- The sliding section of a crane's two-part boom; stroke 610 mm.
- Datum: the telescope cylinder's foot pin, on the boom's centre line. Forward is positive, boom drawn in.
- Outer tube: 98 wide and 118 high inside. Its front pads sit at 918; its rear cap starts at −45.
- The cylinder lies inside this part. Its 25 mm rod-end pin is at 1,000 and its eye is 66 wide. A pipe reaches 40 below the axis.
- At the foot, fixed collars of 32 diameter span the outer tube, and a valve fills the space below the axis from −30 to 24.
- Nose plates are welded to the flanks from 959 forward.
- Worst load: 3.9 kN·m at the front pads, fully out.
- Sliding pads need 9 mm all round. 40 a year.

Taking 9 mm off each side of the outer tube leaves 100 × 80. With a 6 mm wall, 3.9 kN·m gives about 74 MPa at the front pads, so sawn S355 tube will do.

The tail is harder. The collars and valve block a full tube, yet the upper tail pad should sit as far back as possible. So below a line 18 mm above the axis, the tube is cut away behind 27 mm, and only its top 32 mm runs on. The pad then sits at −8, 316 mm from the front pad when fully out, and carries 12.3 kN. Beside the lower pad, at 59, it would have 249 mm and 27% more load.

With a sharp corner the step would see about 145 MPa nominal, and a crack could start there. So the corner has a 16 mm radius, drilled first and milled up to. The front end is cut at 45°. Small holes locate the pads.

The model, in CadQuery:

```python
"""Inner boom, drawn in. x runs forward and z up from the boom's pivot; the cylinder's foot pin, the brief's datum, lies at x = -55, z = 130."""

import cadquery as cq

HEAD_PIN = 25
BOOM_W = 130
BOOM_H = 130
BOOM_LOW = BOOM_W - BOOM_H / 2
RAM_EYE = (945, BOOM_W)
PAD_SCREW = 18
SPIGOT = (20, 8)
TOP_PAD_U, TAIL_PAD_U = -63, 4  # fully out, the two pads that carry the load are 316 apart
INSERT_D = 8
INNER_U, INNER_H, INNER_B, INNER_WALL, INNER_R = (-94, 1022), 100, 80, 6, 10
TAIL_STEP = (-28, 148)
TAIL_STEP_R = 16
PAD_HOLES = [(0, -PAD_SCREW), (0, PAD_SCREW)]


def bar(w, h, r):
    """A solid bar along the boom, its long edges rounded."""
    return (
        cq.Workplane("YZ", origin=(INNER_U[0], 0, BOOM_W))
        .rect(w, h)
        .extrude(INNER_U[1] - INNER_U[0] + INNER_H)
        .edges("|X")
        .fillet(r)
    )


def make_inner_boom():
    tube = bar(INNER_B, INNER_H, INNER_R).cut(
        bar(INNER_B - 2 * INNER_WALL, INNER_H - 2 * INNER_WALL, INNER_R - INNER_WALL)
    )

    # the head end is cut at 45 degrees
    reach = 2 * INNER_H
    head_cut = (
        cq.Workplane("XZ", origin=(INNER_U[1], 0, BOOM_W))
        .polyline([(reach, -reach), (reach, reach), (-reach, reach)])
        .close()
        .extrude(INNER_B, both=True)
    )

    head_pin = (
        cq.Workplane("XZ", origin=(RAM_EYE[0], 0, RAM_EYE[1]))
        .circle(HEAD_PIN / 2)
        .extrude(INNER_B, both=True)
    )
    spigots = (
        cq.Workplane("XZ", origin=(TAIL_PAD_U, 0, BOOM_W))
        .circle(SPIGOT[0] / 2)
        .extrude(INNER_B, both=True)
    )
    low_inserts = (
        cq.Workplane("XY", origin=(TAIL_PAD_U, 0, BOOM_W - INNER_H / 2))
        .pushPoints(PAD_HOLES)
        .circle(INSERT_D / 2)
        .extrude(2 * INNER_WALL, both=True)
    )
    top_inserts = (
        cq.Workplane("XY", origin=(TOP_PAD_U, 0, BOOM_W + INNER_H / 2))
        .pushPoints(PAD_HOLES)
        .circle(INSERT_D / 2)
        .extrude(2 * INNER_WALL, both=True)
    )

    x0, z0 = INNER_U[0] - 20, BOOM_LOW - TAIL_STEP_R
    tail_step = (
        cq.Workplane("XZ", origin=(x0, 0, z0))
        .rect(TAIL_STEP[0] - x0, TAIL_STEP[1] - z0, centered=False)
        .extrude(INNER_B, both=True)
        .edges("|Y")
        .fillet(TAIL_STEP_R)
    )

    return (
        tube.cut(head_cut)
        .cut(head_pin)
        .cut(spigots)
        .cut(low_inserts)
        .cut(top_inserts)
        .cut(tail_step)
    )


result = make_inner_boom()
```
